In the wrist of a glass lifter, this part joins the tilting half to the fork on which the pane swivels. Heights are from the tilt pin's axis.

- Its rear face stands 148 mm ahead of the tilt pin. Two upright cheeks, 12 mm thick with inner faces 56 mm apart, are welded there from -46 to +105 mm.
- Welded to its front: two level ears, 92 mm wide and 12 mm thick, undersides at -33 and +53 mm; and an 84 mm wide, 20 mm thick bracket, underside at +80 mm.
- A flush M12 x 1 inductive switch must look forward at a steel edge 72 mm up. That edge passes 1 mm ahead of the front face, and the switch senses to 1.6 mm.
- A 400 kg pane pulls on the upper ear and pushes on the lower with about 25 kN.
- 150 a year.

The front ears are wider than the rear cheeks and lie across them, so the force has to pass through a plate in between. I use 12 mm S355, as thick as the ears and cheeks, laser cut to 104 x 159 mm.

The width leaves 6 mm beside each ear and 12 mm beside each cheek for weld seams. From -49 to +110 mm it stands 3 and 5 mm past the cheeks' ends. The corners have a 5 mm radius.

The only hole is for the switch, M12 x 1, on the centreline 72 mm up. It just fits between the upper ear, which ends at 65 mm, and the bracket, which starts at 80: 1 mm is left below it and 2 mm above. That is no room for a weld seam, which would also catch the passing edge. So the upper ear must be bevelled underneath and welded through from below, the bracket welded from above, and the thread tapped after welding. Tapping the plate itself lets the switch be screwed flush with the front face. It then keeps the 1 mm gap without a bracket of its own, and is locked from behind between the cheeks.

CAD program (build123d, mm):

```python
"""Head face, drawn lying flat: y is the height from the tilt pin's axis, and z runs forward from the rear face."""

from math import acos, atan2, cos, degrees, dist, radians, sin
from build123d import *

def polar(r, angle, about=(0, 0)):
    return about[0] + r * cos(radians(angle)), about[1] + r * sin(radians(angle))


def bearing_of(a, b):
    return degrees(atan2(b[1] - a[1], b[0] - a[0]))


PROX_M = (12, 1)
INNER = (100, 100)
NOSE_PLATE_X = INNER[0] / 2
NOSE_PLATE_T = 12
AXIS_V = 16
FACE_T = 12
FACE_X = 52
FACE_Z = (-49, 110)
SWIVEL_SWITCH_Z = AXIS_V + NOSE_PLATE_X + NOSE_PLATE_T / 2


def contour(*nodes):
    """A flat outline, anticlockwise, through corners (x, y) and round lobes (x, y, r); a negative r is a hollow."""
    nodes = [(*n, 0)[:3] for n in nodes]
    after = nodes[1:] + nodes[:1]
    normals = [bearing_of(a, b) - degrees(acos((a[2] - b[2]) / dist(a[:2], b[:2]))) for a, b in zip(nodes, after)]
    edges = []
    for a, b, before, normal in zip(nodes, after, normals[-1:] + normals, normals):
        if a[2]:
            sweep = (normal - before) % 360 - 360 * (a[2] < 0)
            edges.append(Edge.make_three_point_arc(*(polar(a[2], before + f * sweep, a) for f in (0, 0.5, 1))))
        edges.append(Edge.make_line(polar(a[2], normal, a), polar(b[2], normal, b)))
    return Face(Wire(edges))


def oblong(x, y, r=0):
    """A rectangle between two x and two y, with round corners."""
    (x0, x1), (y0, y1) = sorted(x), sorted(y)
    return contour((x0 + r, y0 + r, r), (x1 - r, y0 + r, r), (x1 - r, y1 - r, r), (x0 + r, y1 - r, r))


def span(size, middle=0):
    return middle - size / 2, middle + size / 2


def plate(face, z, mode=Mode.ADD, on=Plane.XY):
    """A flat outline raised to a thickness, or between two heights."""
    z0, z1 = z if isinstance(z, tuple) else (0, z)
    extrude(on.offset(z0) * face, z1 - z0, dir=on.z_dir, mode=mode)


def block(x, y, z, r=0, mode=Mode.ADD):
    plate(oblong(x, y, r), z, mode)


def holes(d, *points):
    with Locations(*points):
        Hole(d / 2)


with BuildPart() as p:
    block(span(2 * FACE_X), FACE_Z, FACE_T, 5)
    holes(PROX_M[0], (0, SWIVEL_SWITCH_Z))

result = p.part
```
